Last gear in the foot drive of a toy robot: it turns the wheel axle. 400,000 a year, two per robot.

It sits on a 2 mm steel axle, knurled where you need it, and must not slip on it. The driving pinion is nylon with 12 teeth, module 0.5, 20° pressure angle. Its centre is 8 mm from the axle, and the axle should turn at 0.6 of the pinion's speed.

Take the pinion's free end as datum. Its teeth run 5.8 mm from there, and then comes a larger wheel of 6.5 mm radius on the same pin, which you must clear. The axle's bearing face lies 0.15 mm outside the datum. The case leaves a 6 mm radius round the axle.

The motor gives up to 14 mN·m at the axle. If a child drags the robot with 5 kg on it, the locked drive sees about 130 mN·m. Greased once, for life.

The speed ratio and the 8 mm centre distance give 20 teeth at module 0.5: a 10 mm pitch circle and an 11 mm outside diameter, inside the case's 6 mm radius.

Acetal suits the nylon pinion, since unlike plastics wear each other less, and it moulds small teeth accurately. At this volume moulding is far cheaper than cutting.

The dragged robot sets the width. 130 mN·m at 5 mm radius is 26 N on the teeth. I use nearly all of the pinion's length, 4.95 mm. With a form factor of 0.32, the root stress would be 26 / (4.95 × 0.5 × 0.32) = 33 MPa, which acetal stands for a short time. The motor alone causes about a tenth of that. But this form factor counts on rounded tooth roots, and sharp ones would be only 0.77 mm thick. The dragged robot puts 24 N near a tooth's tip, 1.04 mm above the root: 6 × 24 × 1.04 / (4.95 × 0.77²) = 51 MPa, and a sharp corner can raise that past acetal's yield, about 65 MPa. So the roots have a 0.3 mm radius, which clears the pinion's tips. The weakest section is then 0.83 mm thick and 0.88 mm below the load: 6 × 24 × 0.88 / (4.95 × 0.83²) = 37 MPa. At the surface of the rounding it is about 1.5 times as much, 56 MPa, which is still below yield; a 0.2 mm radius would leave it at about yield. The gear ends 0.6 mm short of the larger wheel and 0.4 mm from the bearing face.

The bore is 1.92 mm, a press fit on the knurled axle, with a small chamfer at both ends to start it. The teeth are 0.06 mm thin for backlash. The pin gate is on the flat face, away from the teeth.

The part in CadQuery (millimetres):

```python
"""Axle gear, with its axle along z. The datum, the pinion's free end, lies at z = -4.2, and the larger wheel is toward +z."""

import math
import cadquery as cq

AXLE_D = 2
MODULE = 0.5
BACKLASH = 0.12
AXLE_TEETH = 20
GEAR_W = 2.6
ROOT_R = 0.3  # rounds the tooth roots, which bear the load of a dragged robot


def polar(at, r, degrees):
    return at[0] + r * math.cos(math.radians(degrees)), at[1] + r * math.sin(math.radians(degrees))


GEAR_SPAN = (-1.5 * GEAR_W - 0.3, 1.5 * GEAR_W + 0.3)  # from the pinion's free end to the far face of the larger wheel
AXLE_GEAR_SPAN = (GEAR_SPAN[0] + 0.25, GEAR_W / 2 - 0.3)


def gear(teeth, start, end):
    """Involute teeth of 20 degrees, one of them on +x."""
    pitch, angle = MODULE * teeth / 2, math.radians(20)
    base, root, tip = pitch * math.cos(angle), pitch - 1.25 * MODULE, pitch + MODULE

    def involute(r):
        a = math.acos(min(base / r, 1))
        return math.tan(a) - a

    def half(r):
        return math.degrees((math.pi * MODULE - BACKLASH) / (4 * pitch) + involute(pitch) - involute(r))

    def at(r, way, tooth):
        return polar((0, 0), r, 360 * tooth / teeth + way * half(r))

    reach = ROOT_R / math.tan(math.radians(45 + (180 / teeth - half(root)) / 2))  # of a root's rounding, from the corner
    middle = (pitch + base + tip) / 3

    profile = cq.Workplane("XY", origin=(0, 0, start)).moveTo(*at(root + reach, -1, 0))
    for k in range(teeth):
        corner, next_corner = cq.Vector(*at(root, 1, k)), cq.Vector(*at(root, -1, k + 1))
        floor = (next_corner - corner).normalized() * reach
        floor_start, floor_end = corner + floor, next_corner - floor
        profile = (
            profile.lineTo(*at(base, -1, k))
            .threePointArc(at(middle, -1, k), at(tip, -1, k))
            .lineTo(*at(tip, 1, k))
            .threePointArc(at(middle, 1, k), at(base, 1, k))
            .lineTo(*at(root + reach, 1, k))
            .tangentArcPoint(floor_start.toTuple(), relative=False)
            .lineTo(floor_end.x, floor_end.y)
            .tangentArcPoint((*at(root + reach, -1, k + 1), 0), relative=False)
        )
    return profile.close().extrude(end - start)


def bore_half(d, start, lead):
    """A hole along z from its mouth to z = 0, with a chamfer at the mouth."""
    r = d / 2
    return (
        cq.Workplane("XZ")
        .polyline([(0, start), (r + lead, start), (r, start - math.copysign(lead, start)), (r, 0), (0, 0)])
        .close()
        .revolve(360, (0, 0), (0, 1))
    )


bore = AXLE_D - 0.08

wheel = gear(AXLE_TEETH, *AXLE_GEAR_SPAN)
for z in AXLE_GEAR_SPAN:
    wheel = wheel.cut(bore_half(bore, z, 0.2), clean=False)

result = wheel
```
